In a robot's wrist, one housing carries a joint module and is itself turned by the joint before it. The two axes cross at right angles.

Requirements, in mm, with z = 0 at the carried module's output face and x from its axis to the driving joint:
- 600 a year, as light as practical; painted, and touched by people.
- Carried module: Ø79.6 from z 1.2 to 55, end plate to z 58.5; behind it brake and encoders, Ø46, and a Ø70 board at z 82.5, put in from the cap's end; M4 threads on Ø65 at ±40 and ±90° from x; 3 mm dowels at ±65°, up to z 63.
- Driving flange: axis at z 40; spigot Ø63.96 from x 46.5 to 57.5, against a Ø69.2 rim. Eight radial M3 threads at x 51.4, every 45° from 22.5°; 3 mm key pin at x 52.5 on the cap side.
- A rubber band, Ø76 outside, covers those screws.
- The module's cap ends 1.1 mm above the plane z = 70 + 0.394x, on a foam gasket glued to this housing's edge. At the back, beyond x = -32, a tail of the cap 47 mm wide comes down to z 56, over the module.
- A 4 mm harness runs from the cap to the driving joint.
- Peak torque: 33 N m about either axis.

Light, hollow and crossed by two bores: that suits an A356 sand casting with one core, milled from four sides and then indexed about the neck's axis for its eight countersinks. At 600 a year a die would be hard to pay back.

The module's bore is Ø80, with dowels to locate it. The wall round it is 3 mm at the belly and a little under 2 mm just behind the front chamfer, so the casting must sit true in its fixture. Inside, two ledges, 5 mm thick under the screw heads, take four M4 screws, each with 33 / (0.0325 × 4) = 254 N at peak. They stand 16 mm apart for the harness.

The neck is bored Ø64 for the spigot and notched for the key pin. A lip runs 2.5 mm beyond the neck's end to the flange's rim, and keeps the M3 screws 6.1 mm from the edge. Each of the eight carries 33 / (0.032 × 8) = 129 N. Their countersinks lie in a Ø74 seat, so the band hides them.

People touch this part, and milling leaves the outer edges of the front rim, the slanted edge under the cap and the gap at the back sharp: over the neck the slanted one comes to about 70°. So a fitter rounds them all to 0.5 mm by hand, after milling and before painting. The front rim, 1.4 mm wide at its narrowest, keeps 0.9 mm of its flat, and the cap's gasket lies further in than the rounding reaches. The program shows these edges as milled.

CAD program (FreeCAD, mm):

```python
"""Wrist shell."""

import math

import FreeCAD as App
import Part
from FreeCAD import Vector

LEAD = 0.5
STOCK = 1.5  # on cast faces that are machined
SINK = 0.2  # countersunk heads lie so deep
DRAW = 0.1  # a neck's countersinks lie so far beyond their screws, which pull it on to the flange's rim
CLEAR = {3: 3.4, 4: 4.5}
SUNK_HEAD = 2.24  # times the thread, ISO 10642


def spaced(count, first=0.0):
    return [first + 360 * k / count for k in range(count)]


class circle:
    """A ring of screws or pins: its radius, their angles and diameter."""

    def __init__(self, r, angles, d):
        self.r = r
        self.angles = angles
        self.d = d


FRONT = 1.2  # housing and jaws end so far short of the output face
SLANT = 21.5  # of the jaws' edge against the cap


class KEY_PIN:  # clocks a neck on its spigot
    notch = 3.05
    deep = 4.5


class SMALL:
    r = 40
    centre = 40
    neck = 55
    belly = [(0, 41.8), (18, 42.7), (35, 43), (55, 42.8), (86, 42)]  # z, radius of the jaws
    edge = 70  # the jaws' edge over the axis
    slot = 11.5  # half the gap between them
    corners = 9  # their corner radius
    band_r = 38
    band_w = 8
    seat_r = 37
    # From here on the inside
    throat = [(38.4, 55), (37.3, 58), (37.3, 90)]
    ledge = (58.5, 63.5)
    ledge_r = 27.5
    ledge_from = -7
    ledge_gap = 8
    spot = 8
    spigot_r = 32
    overlap = 2.5
    gear_r = 35
    neck_screws = circle(37, spaced(8, 22.5), 3)
    neck_z = -3.6
    jaw_screws = circle(32.5, [-90, -40, 40, 90], 4)
    dowels = circle(32.5, [-65, 65], 3)
    rim_of_flange = gear_r - 0.4  # a neck reaches into the housing's mouth as far as this rim, which keeps its screws over two diameters from its end
    spigot = band_w + 0.5


AROUND = 32  # points round a lofted section


class WRIST_BRANCH:
    x = SMALL.neck - SMALL.band_w
    r = SMALL.band_r
    flare = 0.05
    land = (44, 42.5, 42)
    hollow = [(46.5, 30.5), (43, 34.3), (15, 37.8)]
    shelf = 45


FAR = 200  # longer than any cut


def revolved(corners):
    """A round piece about Z, from the (r, z) corners of its half section."""
    points = [Vector(r, 0, z) for r, z in corners]
    face = Part.Face(Part.makePolygon(points + points[:1]))
    return face.revolve(Vector(0, 0, 0), Vector(0, 0, 1), 360)


def placed(shape, place):
    return shape.transformed(place.toMatrix())


def polar(r, angle, z=0.0):
    return Vector(r * math.cos(math.radians(angle)), r * math.sin(math.radians(angle)), z)


def radial(ring, z):
    """Places round a cylinder, looking outward."""
    return [
        App.Placement(Vector(0, 0, 0), App.Rotation(Vector(0, 0, 1), a))
        * App.Placement(Vector(ring.r, 0, z), App.Rotation(Vector(0, 1, 0), 90))
        for a in ring.angles
    ]


def bored(shape, ring, z, d, deep):
    """Holes on a hole circle, down from z."""
    return shape.cut([Part.makeCylinder(d / 2, deep, polar(ring.r, a, z - deep)) for a in ring.angles])


def sink_d(d, sink=SINK):
    return SUNK_HEAD * d + 2 * sink


def countersunk(shape, places, d, deep, sink=SINK):
    """The cone runs on above the face, which may slope."""
    mouth, over = sink_d(d, sink) / 2, 0.7 * sink
    tool = revolved([(0, over), (mouth + over, over), (CLEAR[d] / 2, CLEAR[d] / 2 - mouth), (CLEAR[d] / 2, -deep), (0, -deep)])
    return shape.cut([placed(tool, p) for p in places])


def through(rows, at):
    """The value at a place on a smooth curve through rows (place, value); straight beyond their ends."""
    k = min(max(sum(row[0] < at for row in rows) - 1, 0), len(rows) - 2)

    def slope(i):
        m = min(max(i, 1), len(rows) - 2)
        (x0, a), (x1, b), (x2, c) = rows[m - 1:m + 2]
        p, q = (b - a) / (x1 - x0), (c - b) / (x2 - x1)
        return p + (q - p) * (2 * rows[i][0] - x0 - x1) / (x2 - x0)

    (x0, a), (x1, b) = rows[k:k + 2]
    t, h = (at - x0) / (x1 - x0), x1 - x0
    if not 0 <= t <= 1:
        return a + slope(k) * (at - x0) if t < 0 else b + slope(k + 1) * (at - x1)
    return (1 + 2 * t) * (1 - t) ** 2 * a + t * (1 - t) ** 2 * h * slope(k) + t * t * (3 - 2 * t) * b + t * t * (t - 1) * h * slope(k + 1)


def running(steps):
    """The running total of steps, from 0."""
    totals = [0]
    for step in steps:
        totals.append(totals[-1] + step)
    return totals


def crossing(f, low, high):
    """Where the rising function f passes zero."""
    for _ in range(22):
        middle = (low + high) / 2
        low, high = (middle, high) if f(middle) < 0 else (low, middle)
    return low


def lofted(sections, tip):
    wires = []
    for s in sections:
        curve = Part.BSplineCurve()
        curve.interpolate(Points=[Vector(*point) for point in s], PeriodicFlag=True, Parameters=[float(k) for k in range(len(s) + 1)])
        wires.append(Part.Wire([curve.toShape()]))
    return Part.makeLoft(wires + [Part.Vertex(*tip)], True, False, False, 8)


def meridian(j, branch, turn):
    """One line of a tee's skin, at an angle round its branch: a blend from the branch to the barrel, then round the barrel to its back.
    Points are x + i times the distance from the branch's axis, closer together in the blend."""
    side, up = math.sin(turn), math.cos(turn)

    def outside(point):
        z = j.centre + point.imag * up
        past_end = max(-z, z - j.belly[-1][0], 0) / (0.7 * j.r)
        return (point.real ** 2 + (point.imag * side) ** 2) / through(j.belly, z) ** 2 + past_end ** 3 - 1

    def barrel(angle):
        ray = complex(math.cos(angle), math.sin(angle))
        return ray * crossing(lambda far: outside(ray * far), 0, 2.2 * j.r)

    reach = 1 / math.hypot(side / branch.land[1], up / branch.land[0 if up > 0 else 2])
    landing = crossing(lambda angle: barrel(angle).imag - reach, 0, math.pi / 2)
    p, q = complex(branch.x, branch.r), barrel(landing)
    u, v = (way / abs(way) * 0.38 * abs(q - p) for way in (complex(-1, branch.flare), barrel(landing + 0.01) - q))
    line = [(1 - t) ** 3 * p + 3 * t * (1 - t) ** 2 * (p + u) + 3 * t * t * (1 - t) * (q - v) + t ** 3 * q for t in (k / 16 for k in range(16))]
    line += [barrel(landing + (math.pi - landing) * k / 40) for k in range(41)]
    run = running(abs(b - a) for a, b in zip(line, line[1:]))
    close = min(1, (run[16] / run[-1] / 0.36) ** 1.1)
    steps = running(close + (1 - close) * math.sin(min(k / 18, 1) * math.pi / 2) ** 4 for k in range(28))
    points = [through(list(zip(run, line)), run[-1] * step / steps[-1]) for step in steps[:-1]]
    return [(point.real, point.imag * side, j.centre + point.imag * up) for point in points]


def tee(j, branch):
    """A barrel about Z and a branch along X in one smooth skin; the barrel's round ends are cut off afterwards."""
    lines = [meridian(j, branch, math.radians(a)) for a in spaced(AROUND)]
    return lofted(zip(*lines), (-through(j.belly, j.centre), 0, j.centre))


def slant(j):
    """The plane of the jaws' edge."""
    return App.Placement(Vector(0, 0, j.edge), App.Rotation(Vector(0, 1, 0), -SLANT))


def branch_end(j, x):
    """The end of a branch, looking out of it: its x is up, its z is along X."""
    return App.Placement(Vector(x, 0, j.centre), App.Rotation(Vector(1, 0, 1), 180))


def jaw_room(j, branch):
    """The cored hollow of a tee, with the two ledges that the module is screwed to."""
    mouth, inner = branch.hollow[0][0], branch.hollow[-1][1]
    low_r, (high_r, high) = j.throat[0][0], j.throat[-1]
    low, thick = j.ledge[0] - STOCK, j.ledge[1] - j.ledge[0] + STOCK + 1
    ledges = Part.makeBox(branch.shelf - j.ledge_from, FAR, thick, Vector(j.ledge_from, -FAR / 2, low))
    ledges = ledges.cut(Part.makeCylinder(j.ledge_r, thick, Vector(0, 0, low)))
    ledges = ledges.cut(Part.makeBox(FAR, 2 * j.ledge_gap, thick, Vector(-FAR / 2, -j.ledge_gap, low)))
    room = revolved([(0, -j.r), (low_r, -j.r), *j.throat, (high_r, high + j.r), (0, high + j.r)])
    hollow = revolved([(0, 0), (0, mouth), *[(r, x) for x, r in branch.hollow], (inner, 0)])
    room = room.fuse(placed(hollow, branch_end(j, 0))).removeSplitter()
    return room.cut(ledges)


def slot_outline(j):
    """One side of the gap between the jaws, seen from the back: (y, z)."""
    top = j.edge - j.r * math.tan(math.radians(SLANT)) - 3.3
    run_out = 0.3 * j.r
    return [(j.slot + run_out, FRONT + 3 - run_out * 0.4), (j.slot, FRONT + 3), (j.slot, top), (j.slot + run_out, top + run_out * 0.6)]


def cut_jaws(shape, j, branch):
    """Opens a tee into a pair of jaws for a module: hollow, rim, slanted edge, bore, gap, and the holes in the ledges."""
    shape = shape.cut(jaw_room(j, branch))
    shape = shape.cut(Part.makeBox(2.6 * j.r, FAR, FAR, Vector(-1.3 * j.r, -FAR / 2, FRONT - FAR)))
    shape = shape.cut(placed(Part.makeBox(FAR, FAR, FAR, Vector(-FAR / 2, -FAR / 2, 0)), slant(j)))
    shape = shape.cut(revolved([(0, 0), (j.r + LEAD + FRONT, 0), (j.r, FRONT + LEAD), (j.r, j.ledge[0]), (0, j.ledge[0])]))
    side = slot_outline(j)
    corners = [Vector(-0.55 * j.r, y, z) for y, z in side + [(-y, z) for y, z in reversed(side)]]
    gap = Part.Face(Part.makePolygon(corners + corners[:1])).extrude(Vector(-j.r, 0, 0))
    gap = gap.makeFillet(j.corners, [e for e in gap.Edges if e.BoundBox.XLength > 1 and abs(abs(e.CenterOfMass.y) - j.slot) < 0.01])
    shape = shape.cut(gap)
    shape = bored(shape, j.jaw_screws, j.ledge[1] + 3, j.spot, 3)
    shape = bored(shape, j.jaw_screws, j.ledge[1], CLEAR[j.jaw_screws.d], j.ledge[1] - j.ledge[0])
    return bored(shape, j.dowels, j.ledge[1] + 3, j.dowels.d + 0.03, j.ledge[1] - j.ledge[0] + 3)


def cut_notch(shape, end, bore_r, overlap=0.0):
    """For a key pin."""
    notch = Part.makeBox(12, KEY_PIN.notch, KEY_PIN.deep + overlap, Vector(bore_r - 6, -KEY_PIN.notch / 2, -KEY_PIN.deep))
    return shape.cut(placed(notch, end))


NECK_SINK = SINK + DRAW / 2


def neck_sinks(j, end):
    return [end * p for p in radial(j.neck_screws, j.neck_z - DRAW)]


def cut_neck(shape, j, end):
    """Makes a neck fit the output flange of a module of size j, whose output face is the plane end: notch for the key pin, and screws under the band."""
    shape = countersunk(shape, neck_sinks(j, end), j.neck_screws.d, j.seat_r - j.spigot_r + 1, NECK_SINK)
    return cut_notch(shape, end, j.spigot_r, j.overlap)


def add_neck(shape, j, end):
    """A band's seat, the lip beyond it and the bore for the spigot."""
    deep = j.spigot + 1
    neck = revolved([(0, -j.band_w - 1), (j.seat_r, -j.band_w - 1), (j.seat_r, 0), (j.rim_of_flange, 0), (j.rim_of_flange, j.overlap), (0, j.overlap)])
    bore = revolved([(0, -deep), (j.spigot_r, -deep), (j.spigot_r, j.overlap - LEAD), (j.spigot_r + LEAD, j.overlap), (0, j.overlap)])
    return shape.fuse(placed(neck, end)).cut(placed(bore, end))


j = SMALL
branch = WRIST_BRANCH

end = branch_end(j, j.neck)
shell = tee(j, branch)
shell = add_neck(shell, j, end)
shell = cut_jaws(shell, j, branch)
shell = cut_neck(shell, j, end)

# As milled: the outer edges of front rim, slanted edge and gap are then rounded to 0.5 by hand, before painting
result = shell.removeSplitter()
Part.show(result)
```
